Design the upper panel of a sloping control console on a walking trainer. It closes the console and holds what the patient and therapist touch.

Datum: the middle of the console's rear edge; x toward the patient's left, y negative toward the front.

- It lies on a U-shaped aluminium rim, 770 wide and 252 deep outside, of tube 25 wide, with outer front corners of 67.5 radius. The rim is open at the rear; a back panel crosses it at y = -52.
- Touch screen: glass 165 × 100 centred at (0, -150), flush with the surface, on M3 studs 182 × 100 apart.
- Emergency stop for a 22 mm hole at (-315, -170).
- Hand grips: each foot covers x = 349 to 385, y = -90 to -4, with M8 screws at x = 372.5, y = -21 and -46, and an M4 screw midway. Mirrored on the other side.
- 200 a year.

The rim carries the hand loads, so the panel only has to cover, locate and be clamped under the grips. A flat laser-cut sheet of 1.5 mm does that. 5052-H32 welds to the aluminium rim.

I hold the outline 3 mm inside the rim all round, which leaves a ledge for the weld; the front corners become 64.5 radius. The rear edge stops at y = -49, just past the back panel. Only two ears, 33 mm wide, run on to y = -3, because the grips' feet need the sheet under their whole length to sit level. The feet also overhang the ledge, out to x = 385, so the weld stops at y = -95 on each side and leaves the ledge bare from there to the rear: a bead proud of the sheet would tip them. The grips' screws clamp the sheet there. A 25 mm radius eases each ear into the panel.

The screen's opening is 166 × 101, half a millimetre clear of the glass on each side. Four 3 mm holes take its studs. The stop button gets 22.4 mm, the grips' screws 9 and 4.5.

The part in build123d (millimetres):

```python
"""Console top."""

import math
from build123d import *

Z = Vector(0, 0, 1)
SIDES = {"right": -1, "left": 1}  # the patient's, who faces -y
UP = (Align.CENTER, Align.CENTER, Align.MIN)
CLEAR = {3: 3.4, 4: 4.5, 5: 5.5, 6: 6.6, 8: 9, 10: 10.5}  # ISO 273
TRACK = 360  # centre of each side frame
TUBE_W = 50
OUTER = TRACK + TUBE_W / 2
RIM_W = 25
RIM_R = 55
CONSOLE_L = 252
RIM_X = OUTER - RIM_W / 2
PANEL_T = 1.5
PANEL_INSET = 3
BACK_Y = -52
HANDLE_FOOT = (36, 86, 10)
HANDLE_SCREWS = (-21, -46)
NUT_BAR_Y = sum(HANDLE_SCREWS) / 2
SCREEN_AT, SCREEN_GLASS, SCREEN_STUDS = (0, -150), (165, 100), (182, 100)  # 7 inch
STOP_AT = (-315, -170)


def at(point, way=Z, across=None):
    """The place whose z axis points that way."""
    return Plane(Vector(point), x_dir=across, z_dir=way).location


def drill(d, points, way, depth):
    with Locations(*[at(p, way) for p in points]):
        Cylinder(d / 2, depth, align=UP, mode=Mode.SUBTRACT)


def grid_of(centre, size):
    return [(centre[0] + i * size[0] / 2, centre[1] + j * size[1] / 2) for i in (-1, 1) for j in (-1, 1)]


def rounded_edges(corners, shift=0):
    """Lines and arcs through corners (x, y, radius), moved sideways by shift; the first and last are plain ends."""
    points = [Vector(x, y) for x, y, *_ in corners]
    ways = [(b - a).normalized() for a, b in zip(points, points[1:])]
    here, edges = points[0] + Z.cross(ways[0]) * shift, []
    for point, corner, a, b in zip(points[1:], corners[1:], ways, ways[1:]):
        turn = math.atan2(a.cross(b).Z, a.dot(b))
        reach = corner[2] * math.tan(abs(turn) / 2)
        start, end = point - a * reach + Z.cross(a) * shift, point + b * reach + Z.cross(b) * shift
        if (start - here).length > 1e-6:
            edges.append(Edge.make_line(here, start))
        if reach:
            edges.append(Edge.make_tangent_arc(start, a, end))
        here = end
    last = points[-1] + Z.cross(ways[-1]) * shift
    return edges + ([Edge.make_line(here, last)] if (last - here).length > 1e-6 else [])


def outline(*corners):
    """A face through corners (x, y, radius)."""
    middle = ((corners[0][0] + corners[-1][0]) / 2, (corners[0][1] + corners[-1][1]) / 2)
    return Face(Wire(rounded_edges([middle, *corners, middle]))).clean()


HANDLE_HOLES = [(s * RIM_X, y) for s in SIDES.values() for y in HANDLE_SCREWS]
NUT_BAR_HOLES = [(s * RIM_X, NUT_BAR_Y) for s in SIDES.values()]

x, front, corner = OUTER - PANEL_INSET, PANEL_INSET - CONSOLE_L, RIM_R + RIM_W / 2 - PANEL_INSET
ear, back, end = OUTER - HANDLE_FOOT[0], BACK_Y + PANEL_INSET, -PANEL_INSET
with BuildPart() as top:
    extrude(outline((-x, front, corner), (x, front, corner), (x, end, 3), (ear, end, 3), (ear, back, 25),
                    (-ear, back, 25), (-ear, end, 3), (-x, end, 3)), PANEL_T, dir=Z)
    with BuildSketch():
        with Locations(SCREEN_AT):
            RectangleRounded(SCREEN_GLASS[0] + 1, SCREEN_GLASS[1] + 1, 2)
    extrude(amount=PANEL_T, mode=Mode.SUBTRACT)
    drill(3, grid_of(SCREEN_AT, SCREEN_STUDS), Z, PANEL_T)
    drill(22.4, [STOP_AT], Z, PANEL_T)  # IEC 60947-5-1, 22 mm
    drill(CLEAR[8], HANDLE_HOLES, Z, PANEL_T)
    drill(CLEAR[4], NUT_BAR_HOLES, Z, PANEL_T)

result = top.part
```
